At the waist of a waiter robot, one piece ties the two mast tubes together and holds the top of the skirt; 200 are needed a year. Take the robot's vertical axis as datum, y rearward. The steel tubes are 30 mm square, upright, centred at x ±35, y 35.5. The skirt ends in a level flange 6 mm thick that comes down onto this piece, with an opening 116 wide from y -37 to 55 and clearance holes for M6 screws at (±32, -63) and (±24, 67). A cable connector 70 x 14 mm passes through at y -18, held by M3 screws at x ±42. The skirt's inside leaves about 200 x 185 mm. Expect the skirt's 4.5 kg and a guest's push of 60 N, indoors.

The tubes are steel, so a steel plate can be welded straight to them. It is laser cut from 4 mm sheet, drilled and tapped, and coated after welding.

The tube openings are 30.3 mm square, which lets the plate slide down the mast and leaves 0.15 mm a side for the weld to close.

A plate as wide as the flange's 116 mm opening bears on the flange only in front and behind, which is where the four screws are. I make it 116 x 156 mm: it reaches 41 mm under the flange in front and 23 mm behind. Corners of 30 mm radius give it more room inside the round skirt.

Screws come from above and the underside is out of reach once the skirt is on. The holes are therefore tapped in the plate. Four millimetres give an M6 thread four turns, enough for this load. The connector has a 71 x 15 mm window with tapped M3 holes beside it.

CAD program (CadQuery, mm):

```python
"""Waist plate."""

import cadquery as cq

MAST_W = 30
MAST_X = 35
PLATE_T = 4
SHOULDER_PLATE_T = 8
BAR_D = 25
MAST_Y = BAR_D / 2 + SHOULDER_PLATE_T + MAST_W / 2
WAIST_PLATE = (116, 156, 30)
WAIST_SCREWS = ((32, -63), (-32, -63), (24, 67), (-24, 67))
WAIST_SOCKET, WAIST_SOCKET_Y, WAIST_SOCKET_PITCH = (70, 14), -18, 84


def pair(x, y):
    return [(x, y), (-x, y)]


def rounded_blocks(places, width, height, radius):
    return (
        cq.Workplane("XY")
        .pushPoints(places)
        .rect(width, height)
        .extrude(PLATE_T)
        .edges("|Z")
        .fillet(radius)
    )


MAST_TUBES = pair(MAST_X, MAST_Y)
WAIST_SOCKET_SCREWS = pair(WAIST_SOCKET_PITCH / 2, WAIST_SOCKET_Y)

result = (
    rounded_blocks([(0, 0)], *WAIST_PLATE)
    .cut(rounded_blocks(MAST_TUBES, MAST_W + 0.3, MAST_W + 0.3, 3))
    .cut(rounded_blocks([(0, WAIST_SOCKET_Y)], WAIST_SOCKET[0] + 1, WAIST_SOCKET[1] + 1, 1))
    .faces(">Z")
    .workplane(origin=(0, 0, 0))
    .pushPoints(WAIST_SCREWS)
    .hole(6)  # M6
    .faces(">Z")
    .workplane(origin=(0, 0, 0))
    .pushPoints(WAIST_SOCKET_SCREWS)
    .hole(3)  # M3
)
```
